- A sheet-steel cover hides the lift drive on each side of a hoist. This part holds it off the hoist's side plate at four points a side.
- Side plate: 15 mm structural steel, outer face taken as zero.
- Cover: 3 mm sheet, inner face at 79.6 mm, with a 9 mm hole over each point. It must come off for service, from outside, with one spanner.
- Hoses hang on the cover. Together they weigh about 30 kg; allow for all of it, 300 N, across the outer end of a single post.
- Rain and spray.
- 240 a year.

A round post is the simplest thing that spans 79.6 mm and offers a thread at its end. I turn it from 20 mm S355 bar, which welds to the side plate and is painted with it.

With the whole 300 N on one post the root carries 300 × 79.6 = 24 N m. A 20 mm section has a modulus of 785 mm³, so the stress is 30 MPa.

The outer end has an M8 hole 18 mm deep on the axis. An M8 × 16 screw passes the 3 mm cover and enters 13 mm, short of the bottom. The 20 mm end face gives the sheet a flat seat round its 9 mm hole. Both ends have a 0.5 mm chamfer.

The part in build123d (millimetres):

```python
"""Cover post."""

import math
from build123d import *

BAR_OUT = 170
HOIST_HALF = 280
COVER_T = 3
PAD_T = 10
PAD_SHIM = 2
PLAY = 0.4
CHEEK_IN, CHEEK_T = BAR_OUT + PLAY + PAD_T + PAD_SHIM, 15
CHEEK_OUT = CHEEK_IN + CHEEK_T


class Outline(BaseSketchObject):
    """A closed outline through corners (x, y); a third number rounds the corner, or chamfers it if negative."""

    def __init__(self, *corners, mode=Mode.ADD):
        spots, edges, ends = [Vector(*c[:2]) for c in corners], [], []
        for k, (spot, corner) in enumerate(zip(spots, corners)):
            size = corner[2] if len(corner) > 2 else 0
            back, on = ((spots[n] - spot).normalized() for n in (k - 1, (k + 1) % len(spots)))
            cut = size / math.tan(math.radians(back.get_angle(on)) / 2) if size > 0 else -size
            a, b = spot + back * cut, spot + on * cut
            ends.append((a, b))
            if size:
                edges.append(Edge.make_tangent_arc(a, -back, b) if size > 0 else Edge.make_line(a, b))
        edges += [Edge.make_line(p[1], q[0]) for p, q in zip(ends, ends[1:] + ends[:1]) if (p[1] - q[0]).length > 1e-6]
        face = Face(Wire(edges))
        super().__init__(face if face.normal_at().Z > 0 else -face, mode=mode)


def discs(d, points, mode=Mode.ADD):
    with Locations(*points):
        Circle(d / 2, mode=mode)


def drums(d, points, start, end, plane=Plane.XY, mode=Mode.ADD):
    """Cylinders at these points of a plane, from start to end along its normal."""
    with BuildSketch(plane.offset(min(start, end))) as base:
        discs(d, points)
    extrude(base.sketch, amount=abs(end - start), mode=mode)


def bores(d, points, start, end, plane=Plane.XY):
    drums(d, points, start, end, plane, Mode.SUBTRACT)


def turned(*profile, mode=Mode.ADD):
    """A profile (r, z) revolved about z."""
    with BuildSketch(Plane.XZ) as half:
        Outline(*profile)
    revolve(half.sketch, Axis.Z, mode=mode)


high = HOIST_HALF - COVER_T - CHEEK_OUT
with BuildPart() as p:
    turned((0, 0), (10, 0, -0.5), (10, high, -0.5), (0, high))
    bores(8, [(0, 0)], high - 18, high)

result = p.part
```
